Plate lids, 127 × 85 × 10 mm, are parked in a stack of these shelves, 25 mm apart from top face to top face. Each one must be able to carry a lid and to stop the lid in the bay below. Positions are from the centre between two uprights, y to the back.

- Left upright: face at x = −53, with M4 threads at y = −13 and 25, 8 mm below the shelf's top face.
- Right upright: face at x = 53; it offers no fixing and must not be touched.
- Spacers, 9 mm in diameter, stand above and below at (−48, 10), (48, −22) and (48, 34), with M4 rods through them. They set the pitch, with some scatter.
- The lower lid's back edge stops at y = 61.75.
- A gripper takes the lid's long sides within 10 mm of its front.
- A 50 N knock on the front must not bend it for good.
- 800 a year.

Lids need a flat floor and no close fit, so folded sheet is enough: 2 mm aluminium 5052-H32, which bends well and is laser cut.

A flange bent down at the left takes the screws. Its 5.2 mm holes let an M4 screw sit up to 0.6 mm off, which absorbs the spacers' scatter. They are drilled after bending because they lie only 1.4 mm from the bend. The flange is parted by 14 mm round the left spacer, which needs a flat seat above and room below. The right edge stops 0.5 mm short of the upright.

At the back a 40 mm wide tab hangs down to 1 mm above the next shelf, so a lid can't slip under it. Reliefs 2 mm wide end each bend.

The front narrows to 83 mm, which frees the lid's sides for the gripper. A 50 N knock there gives about 50 × 51.5/32 = 80 MPa over half the width at the front spacer. The local peak is higher and has to be tested against a yield of at least 160 MPa.

The model, in CadQuery:

```python
"""Lid shelf. The top face lies at z = 0; it is screwed at the left only, so that no width across two bends has to fit."""

import cadquery as cq

GAP = 106
WINDOW_Y = 6
SHELF_FRONT, SHOULDER_Y, TONGUE_W = -73.5, -51.5, 83
NOTCH_W, NOTCH_DEPTH = 42, 14
TIP_R, SHOULDER_R = 2, 3.5
NEST_L = 128.5
NEST_Y = -2.5
LID_PITCH = 25
SHEET_T = 2
BEND_R = 2
LID_SHELF_W = GAP - 1
LID_REAR = 61
FLANGE_L, FLANGE_SCREW_SPAN = 64, 38  # the flange carries the left prong
FLANGE_SCREW_YS = [WINDOW_Y + s * FLANGE_SCREW_SPAN / 2 for s in (-1, 1)]
FLANGE_CLEAR = 5.2  # takes up the scatter of the pillar stack
FLANGE_H, FLANGE_SCREW_DROP = 13, 8
FLANGE_GAP = 14  # the flange is parted behind the left pillar, which stands on the flat
STOP_W, STOP_H, STOP_Y = 40, LID_PITCH - 1, NEST_Y + NEST_L / 2  # back stop of the bay below; STOP_Y is its inner face, where the lid's back edge stops
RELIEF_W, RELIEF_DEPTH = 2, 6
PILLAR_X = 48
PILLAR_Y = 10
PILLAR_SPAN = 56
COLUMNS = [(-PILLAR_X, PILLAR_Y), *[(PILLAR_X, WINDOW_Y + s * PILLAR_SPAN / 2) for s in (-1, 1)]]
PILLAR_CLEAR = 4.5
FLANGE_ENDS = [(-FLANGE_L / 2, PILLAR_Y - FLANGE_GAP / 2), (PILLAR_Y + FLANGE_GAP / 2, FLANGE_L / 2)]
TABS = [*[(cq.Location((-GAP / 2, (front + rear) / 2, 0)), rear - front, FLANGE_H) for front, rear in FLANGE_ENDS],
        (cq.Location((0, STOP_Y + SHEET_T, 0), (0, 0, 1), -90), STOP_W, STOP_H)]


def shelf_blank(width, rear):
    """A notched tongue, a shoulder and a body of the given width; rear: its back edge."""
    blank = (
        cq.Workplane("XY")
        .moveTo(-NOTCH_W / 2, SHELF_FRONT)
        .threePointArc((0, SHELF_FRONT + NOTCH_DEPTH), (NOTCH_W / 2, SHELF_FRONT))
        .lineTo(TONGUE_W / 2, SHELF_FRONT)
        .lineTo(TONGUE_W / 2, SHOULDER_Y)
        .lineTo(width / 2, SHOULDER_Y)
        .lineTo(width / 2, rear)
        .lineTo(-width / 2, rear)
        .lineTo(-width / 2, SHOULDER_Y)
        .lineTo(-TONGUE_W / 2, SHOULDER_Y)
        .lineTo(-TONGUE_W / 2, SHELF_FRONT)
        .close()
        .extrude(-SHEET_T)
    )
    roots = cq.selectors.BoxSelector(
        (-TONGUE_W / 2 - 1, SHOULDER_Y - 1, -SHEET_T - 1), (TONGUE_W / 2 + 1, SHOULDER_Y + 1, 1)
    )
    return (
        blank
        .edges("|Z and (<Y or <X or >X)").fillet(TIP_R)
        .edges("|Z").edges(roots).fillet(SHOULDER_R)
    )


def lid_deck():
    """The flat of a lid shelf up to its bends, with the bend reliefs and the holes for the tie rods."""
    deck = shelf_blank(LID_SHELF_W, LID_REAR)
    for place, length, _ in TABS:
        bend = cq.Workplane("XY").rect(2 * (BEND_R + SHEET_T), length).extrude(-SHEET_T)
        reliefs = (
            cq.Workplane("XY")
            .rarray(1, length + RELIEF_W, 1, 2)
            .slot2D(2 * RELIEF_DEPTH, RELIEF_W)
            .extrude(-SHEET_T)
        )
        deck = deck.cut(bend.union(reliefs).val().moved(place))
    rods = cq.Workplane("XY").pushPoints(COLUMNS).circle(PILLAR_CLEAR / 2).extrude(-SHEET_T)
    return deck.cut(rods)


def bent_tab(length, height):
    """Its outer face lies at x = 0, and the shelf toward +x."""
    return (
        cq.Workplane("XZ")
        .moveTo(0, -height)
        .lineTo(SHEET_T, -height)
        .lineTo(SHEET_T, -SHEET_T - BEND_R)
        .tangentArcPoint((BEND_R, BEND_R))
        .lineTo(RELIEF_DEPTH, -SHEET_T)
        .lineTo(RELIEF_DEPTH, 0)
        .lineTo(BEND_R + SHEET_T, 0)
        .tangentArcPoint((-BEND_R - SHEET_T, -BEND_R - SHEET_T))
        .close()
        .extrude(length / 2, both=True)
        .edges("|X").edges("<Z").fillet(TIP_R)
    )


shelf = lid_deck()
for place, length, height in TABS:
    shelf = shelf.union(bent_tab(length, height).val().moved(place))

screws = (
    cq.Workplane("YZ", origin=(-GAP / 2, 0, -FLANGE_SCREW_DROP))
    .pushPoints([(y, 0) for y in FLANGE_SCREW_YS])
    .circle(FLANGE_CLEAR / 2)
    .extrude(2 * SHEET_T)
)

result = shelf.cut(screws)
```
